- Rear cover of the belt case on a welding robot's elbow. It keeps dust and water jets out (IP65).
- Datum: the case's flat joint face and the hollow axis that crosses it; u to the side, v up.
- Case rim: pear-shaped, radius 74 about the axis and 45 about u = 126.
- M4 threads at (0, ±67), (−58, ±33.5), (116, ±41), (164, 0).
- A 22 mm plastic tube comes out along the axis, through a bought grommet for a 34 mm hole in a 4 mm wall.
- Leads up to 5 mm thick cross inside, centred 12 mm behind the joint face.
- A connector faces the cover on the axis, 29 mm behind the joint face.
- No load; removed to reach the belt.
- 400 a year.

Depth is the tight dimension. The leads need room behind the joint face, and the connector leaves 29 mm. The cover is 25 mm deep outside and 21 mm inside, so the leads pass freely and 4 mm remains for the grommet's collar.

It is sand cast in A356. The pear outline and the bosses then cost nothing extra, and a pattern suits 400 a year. The 4 mm wall is also what the grommet needs round its 34 mm hole.

Seven bosses merge into the side wall. Each is counterbored so that the M4 head bears 13 mm above the joint, and M4 × 20 screws reach 7 mm into the case. The side wall has draft, and the rear edge is drawn in by 4 mm and rounded. Only the joint face, the screw holes and the grommet's hole are machined. Liquid gasket seals the milled face.

CAD program (build123d, mm):

```python
"""Belt cover of J4, the hollow axis. Its joint face is z = 0, and z runs out to the rear. The hollow axis stands at x = 0, y = -196, and y runs down: u = x, v = -196 - y."""

import math
from dataclasses import dataclass, replace
from build123d import *

X, Y, Z = Vector(1, 0, 0), Vector(0, 1, 0), Vector(0, 0, 1)
ADD = Mode.ADD
CUT = Mode.SUBTRACT
DRAFT = math.tan(math.radians(1))
LEAD = 0.5  # lead-in chamfer of bores and spigots
METRIC = {3: (0.5, 3.4, 5.5, 6.2, 2.5), 4: (0.7, 4.5, 7, 8.5, 3), 5: (0.8, 5.5, 8.5, 10, 4), 6: (1, 6.6, 10, 11, 5), 8: (1.25, 9, 13, 15, 6), 10: (1.5, 11, 16, 18, 8), 14: (2, 15.5, 21, 23, 12)}
FACE_GROOVE = {1.5: (2.1, 1.15), 2: (2.7, 1.5), 2.5: (3.4, 1.9)}  # width and depth by the O-ring's cord: a quarter squeezed, three quarters full
WASHER = {4: (4.3, 9, 0.8), 5: (5.3, 10, 1), 10: (10.5, 20, 2), 14: (15, 28, 2.5)}  # ISO 7089, hardened: bore, outside, thickness


def plane(axis, level):
    """The sketch plane across an axis; its coordinates are the other two, in the order x, y, z."""
    return {"X": Plane.YZ.offset(level), "Y": Plane.XZ.offset(-level), "Z": Plane.XY.offset(level)}[axis]


def spots(axis, level, points):
    return tuple(plane(axis, level).from_local_coords(p) for p in points)


def polar(radius, angle, centre=(0, 0)):
    return (centre[0] + radius * math.cos(math.radians(angle)), centre[1] + radius * math.sin(math.radians(angle)))


def grid(us, vs):
    return [(u, v) for u in us for v in vs]


def aim(at, way, across=None):
    """The place at a point with its z along way and its x along across."""
    way = Vector(way)
    return Location(Plane(at, across if across is not None else (Y if abs(way.X) > 0.9 else X - way * way.X), way))


def rounded(*corners):
    """An outline from anticlockwise corners (u, v, radius), as the circles (u, v, r) that it runs round; r is negative in a hollow."""
    points, circles = [Vector(u, v) for u, v, _ in corners], []
    for k, (_, _, r) in enumerate(corners):
        a, b = (points[k] - points[k - 1]).normalized(), (points[(k + 1) % len(points)] - points[k]).normalized()
        r = math.copysign(r, a.cross(b).Z)
        centre = points[k] + Z.cross(a + b) * (r / (1 + a.dot(b)))
        circles.append((centre.X, centre.Y, r))
    return circles


def oblong(u0, u1, v0, v1, r):
    return rounded((u0, v0, r), (u1, v0, r), (u1, v1, r), (u0, v1, r))


def contour(circles, inset=0.0, least=1.0):
    """The face inside the lines and arcs that run round the circles, drawn in by inset."""
    normals = []
    for (u0, v0, r0), (u1, v1, r1) in zip(circles, circles[1:] + circles[:1]):
        turn = math.atan2(v1 - v0, u1 - u0) - math.acos((r0 - r1) / math.hypot(u1 - u0, v1 - v0))
        normals.append(Vector(math.cos(turn), math.sin(turn)))
    arcs = []
    for k, (u, v, r) in enumerate(circles):
        a, b, sense = normals[k - 1], normals[k], math.copysign(1, r)
        radius = sense * max(sense * (r - inset), least)
        centre = Vector(u, v) - (a + b) * ((radius - r + inset) / max(1 + a.dot(b), 1e-6))
        sweep = sense * (math.degrees(math.atan2(a.cross(b).Z, a.dot(b))) * sense % 360)
        arcs.append([centre + n * radius for n in (a, a.rotate(Axis.Z, sweep / 2), b)])
    return Face(Wire([e for arc, after in zip(arcs, arcs[1:] + arcs[:1]) for e in (Edge.make_three_point_arc(*arc), Edge.make_line(arc[2], after[0]))]))


def stepped(axis, outline, levels, mode=ADD, least=1.0):
    """An outline lofted through levels (place along the axis, inset)."""
    return loft([plane(axis, at) * contour(outline, inset, least) for at, inset in levels], ruled=True, mode=mode)


def turned(profile, at=(0, 0, 0), way=Z, mode=ADD, across=None):
    """A profile of (radius, height) revolved about the line through at."""
    section = Face(Wire.make_polygon([(r, 0, h) for r, h in profile]))
    return revolve(aim(at, way, across) * section, Axis(at, way), mode=mode)


def steps(*rows, bore=0):
    """The profile of a stepped round from rows (diameter, from, to)."""
    return [(bore / 2, rows[0][1]), *((d / 2, h) for d, a, b in rows for h in (a, b)), (bore / 2, rows[-1][2])]


def rods(points, way, profile, mode=ADD):
    """The same turned shape at several points."""
    shape = Solid.revolve(Face(Wire.make_polygon([(r, 0, h) for r, h in profile])), 360, Axis.Z)
    return add([aim(p, way) * shape for p in points], mode=mode)


@dataclass(frozen=True)
class Bore:
    """A flat-bottomed bore whose mouth lies at "at" and looks along way."""
    at: Vector
    way: Vector
    d: float
    depth: float
    lead: float = LEAD

    def deeper(self, more):
        return replace(self, depth=self.depth + more)

    def grooved(self, cord):
        """The groove for a face O-ring in its mouth."""
        wide, deep = FACE_GROOVE[cord]
        return Bore(self.at, self.way, self.d + 2 * wide, deep, 0)


@dataclass(frozen=True)
class Screws:
    """Socket screws whose heads bear at seats and look along way; grip is what they clamp."""
    d: int
    length: float
    grip: float
    way: Vector
    seats: tuple
    passage: float = 0  # length of a drilled way that goes on beyond the thread

    def seen_from(self, place):
        frame = Plane(place)
        return replace(self, way=frame.to_local_coords(frame.origin + self.way), seats=tuple(frame.to_local_coords(p) for p in self.seats))

    def only(self, *numbers):
        return replace(self, seats=tuple(self.seats[n] for n in numbers))

    def on_washers(self, size=None):
        t = (size or WASHER[self.d])[2]
        return replace(self, grip=self.grip + t, seats=tuple(q + self.way * t for q in self.seats))

    def depths(self, through=None):
        """Length of the thread, and of the hole that is drilled for it."""
        pitch = METRIC[self.d][0]
        thread = math.ceil(self.length - self.grip + 1.6 * pitch)
        return (through, through) if through else (thread, self.passage or thread + math.ceil(2 * pitch))


def bore(*bores):
    for b in bores:
        mouth = [(b.d / 2, -b.lead), (b.d / 2 + b.lead, 0), (b.d / 2 + b.lead, 0.01), (0, 0.01)] if b.lead else [(b.d / 2, 0), (0, 0)]
        turned([(0, -b.depth), (b.d / 2, -b.depth), *mouth], b.at, b.way, CUT)


def clearance(screws, sink=0):
    """Clearance holes, with counterbores that are sink deep."""
    _, hole, _, wide, _ = METRIC[screws.d]
    rods(screws.seats, screws.way, steps((hole, -screws.grip - 0.01, 0), (wide, 0, sink)) if sink else steps((hole, -screws.grip - 0.01, 0.01)), CUT)


J4_Z = 196
WEDGE_X = -212
WEDGE_Y = 112
WEDGE_SLOPE = 6
WEDGE_LENGTH = 268
SEAM = Pos(WEDGE_X, 0, 305) * Rot(0, -WEDGE_SLOPE, 0)  # the joint face of the turret cover
TURRET_COVER_SCREWS = Screws(5, 16, 7, Z, spots("Z", 7, grid((13, WEDGE_LENGTH - 13), (11 - WEDGE_Y, WEDGE_Y - 11))))  # in the frame of the seam
BARREL_BACK = 88
PEAR = [(0, J4_Z, 74), (126, J4_Z, 45)]  # the belt case, seen from the front: (u, v + J4_Z, radius)
BELT_COVER_X = 63
BELT_COVER_SCREWS = Screws(4, 20, 13, -X, spots("X", BARREL_BACK - 13, [*(polar(67, a, (0, J4_Z)) for a in (90, 150, 210, 270)), (116, J4_Z + 41), (116, J4_Z - 41), (164, J4_Z)]))
COVER_WALL, COVER_STOCK = 4, 1.5


@dataclass(frozen=True)
class Cover:
    outline: list
    shoulder: float  # height of the upright wall
    height: float
    bevel: float  # how far the top is drawn in
    place: Location
    screws: Screws
    bores: tuple = ()


def mirrored(outline):
    return [(u, -v, r) for u, v, r in reversed(outline)]


def cover_at(outline, shoulder, height, bevel, place, screws, bores=()):
    return Cover(outline, shoulder, height, bevel, place, screws.seen_from(place), bores)


BELT_COVER = cover_at(mirrored(PEAR), 20, BARREL_BACK - BELT_COVER_X, 4, aim(X * BARREL_BACK, -X, Y), BELT_COVER_SCREWS, (Bore(Vector(0, -J4_Z, BARREL_BACK - BELT_COVER_X), Z, 34, COVER_WALL, 0),))
TURRET_COVER = Cover(oblong(2, WEDGE_LENGTH - 1, -WEDGE_Y, WEDGE_Y, 8), 7, 36, 0, SEAM, TURRET_COVER_SCREWS)
TURRET_COVER_BACK, TURRET_COVER_TOP_Y = 25, 56  # its height at the back, and the half width of its top


def cover_body(c, wall):
    """The outside of a cover, or with wall the room in it."""
    low = -COVER_STOCK - bool(wall)
    with BuildPart() as p:
        if c is TURRET_COVER:
            rise = math.degrees(math.atan((c.height - TURRET_COVER_BACK) / (WEDGE_LENGTH - 18)))
            top = Pos(16, 0, TURRET_COVER_BACK - wall) * Rot(0, -rise, 0) * contour(oblong(wall / 2, WEDGE_LENGTH - 20 - wall, -TURRET_COVER_TOP_Y, TURRET_COVER_TOP_Y, 8))
            loft([plane("Z", low) * contour(c.outline, wall), plane("Z", c.shoulder - wall * 0.7) * contour(c.outline, wall + 0.4), top], ruled=True)
        else:
            stepped("Z", c.outline, [(low, wall), (c.shoulder - wall * 0.4, wall + 2 * DRAFT * c.shoulder), (c.height - wall, c.bevel + wall * 0.5)], least=8 - wall)
            if not wall:
                fillet(p.faces().sort_by(Axis.Z)[-1].edges(), min(c.bevel, 8) * 0.6)
    return p.part


def cover_casting(c):
    with BuildPart() as room:
        add(cover_body(c, COVER_WALL))
        r, walls = METRIC[c.screws.d][3] / 2 + 2.5, contour(c.outline).edges()
        for q in (Vector(seat.X, seat.Y) for seat in c.screws.seats):  # each boss runs out into the nearest walls
            out = q + sum(((w.closest_points(q)[0] - q).normalized() for w in walls if w.distance_to(q) < r + 10), Vector()).normalized() * 20
            stepped("Z", [(q.X, q.Y, r), (out.X, out.Y, r + 4)], [(-5, 0), (c.height, -1.5)], CUT)
    with BuildPart() as p:
        add(cover_body(c, 0))
        add(room.part, mode=CUT)
    return p.part


c = BELT_COVER

with BuildPart() as p:
    add(cover_casting(c))
    split(bisect_by=Plane.XY, keep=Keep.TOP)
    clearance(c.screws, sink=c.height)
    bore(*c.bores)

result = p.part
```
